Above the two folding blades of a drone's propeller lies a part that holds the upper ends of their pivots and shares the outward pull of 1.8 kN a blade at 4,000 rpm. It rests on a hub block 25 × 18 mm at the centre and on two bushes of 7.97 mm, 50 mm apart, which enter it by 2.5 mm, and an M5 cap screw goes down through each. Around each bush an 18 mm spring washer, 0.8 mm high when fitted, presses on the blade's thrust washer, which lies 0.2 mm below this part's underside. Yearly need: 2,400, for outdoor use in spray.

The two pivots pull apart, so this is a tension strap whose bush seats must keep their spacing. It is milled from 6061 bar.

The body is 4 mm thick and 100 mm long, with 24 mm lobes over the blades and an 18 mm waist. A bar 16 mm wide adds 3 mm along the top, where the screws press and the pull runs. At the pivot about 93 mm² is left after all the cuts. Half the pull gives 10 MPa there, and even the whole of it only 20 MPa.

Each pivot has three steps from below: a recess 18.5 mm wide and 0.6 mm deep, which with the 0.2 mm gap gives the spring its 0.8 mm; an 8 mm seat to 2.5 mm depth; and a 5.5 mm hole for the screw.

The model, in CadQuery:

```python
"""Propeller plate."""

import cadquery as cq

CLEAR = {3: 3.4, 4: 4.5, 5: 5.5}
PIVOT_R = 25
PIVOT_D = 8
PIVOT_SEAT = 2.5
DRAG_RECESS = (18.5, 0.6)
CLEVIS_END = 50
CLEVIS_W = 24
CLEVIS_WAIST = 18
CLEVIS_FILLET = 3.2
PLATE_EAR_T, PLATE_BAR = 4, (92, 16, 3)


def clevis(thickness):
    """Two lobes that carry the blades, joined by a waist."""
    lobe_x = (PIVOT_R + CLEVIS_END - CLEVIS_W / 2) / 2
    waist = cq.Workplane("XY").rect(2 * PIVOT_R, CLEVIS_WAIST).extrude(thickness)
    return (
        cq.Workplane("XY")
        .pushPoints([(lobe_x, 0), (-lobe_x, 0)])
        .slot2D(CLEVIS_END - PIVOT_R + CLEVIS_W / 2, CLEVIS_W)
        .extrude(thickness)
        .union(waist)
        .edges("|Z")
        .filter(lambda e: abs(e.Center().x) < PIVOT_R - 1)
        .fillet(CLEVIS_FILLET)
    )


bar = cq.Workplane("XY").slot2D(*PLATE_BAR[:2]).extrude(PLATE_EAR_T + PLATE_BAR[2])
plate = clevis(PLATE_EAR_T).union(bar)

for d, depth in ((CLEAR[5], PLATE_EAR_T + PLATE_BAR[2]), (PIVOT_D, PIVOT_SEAT), DRAG_RECESS):
    bores = cq.Workplane("XY").pushPoints([(PIVOT_R, 0), (-PIVOT_R, 0)]).circle(d / 2).extrude(depth)
    plate = plate.cut(bores)

result = plate
```
